Where the cable joins a glass electrode, two bare 0.8 mm wires, 2.4 mm apart and carrying 0.43 A at up to 24 V, need a cover that also holds the cable. From the top of the electrode's upright glass neck, which is 8 mm across and free for 11 mm downward, the wires stand 2 mm up; the 4.6 mm cable leaves straight up through a rubber bush with an 8 mm head and a 4.5 mm long shank for a 6.2 mm hole. A drying tube's socket, 15.5 mm across its rim, stands 16 mm to one side, the user may pull the electrode out by this cover with about 10 N, and each of 1,500 electrodes a year is dried at 60 °C amid methanol vapour.

I turn this cap from aluminium, which keeps its strength at 60 °C. It is 11 mm across, so it passes the socket's rim with 2.7 mm to spare and still has a wall of 1.35 mm.

The bore is 8.3 mm, which leaves 0.15 mm for adhesive round the glass, and 15 mm deep. It goes 7 mm over the neck. A pull of 10 N on that bond is 10 / (3.14 x 8 x 7) = 0.06 MPa, very little for epoxy. The other 8 mm houses the solder joints and is filled with potting compound. The metal makes that filling necessary: it keeps each wire about 2.5 mm from the bore.

A 6.2 mm hole in the top takes the bush. A collar 1.2 mm high lengthens the hole to 4.2 mm, so nearly the whole shank is held. Iodine attacks aluminium, so splashes should be wiped off.

CAD program (FreeCAD, mm):

```python
"""Generator cap. z = 0 is its open lower end, 7 mm below the top of the glass neck; z points up."""

import FreeCAD as App
import Part
from FreeCAD import Vector

LEAD_NECK_D = 8
BUSH_D, NIPPLE_H, GLUE_GAP = 6.2, 1.2, 0.15
GENERATOR_CAP = (11, 18, LEAD_NECK_D, BUSH_D)


def electrode_cap(d, height, glass, hole):
    body = Part.makeCylinder(d / 2, height)
    nipple = Part.makeCylinder(4, NIPPLE_H, Vector(0, 0, height))
    cap = body.fuse(nipple)
    cap = cap.cut(Part.makeCylinder(glass / 2 + GLUE_GAP, height - 3))
    cap = cap.cut(Part.makeCylinder(hole / 2, height + 2))
    return cap.removeSplitter()


result = electrode_cap(*GENERATOR_CAP)
Part.show(result)
```
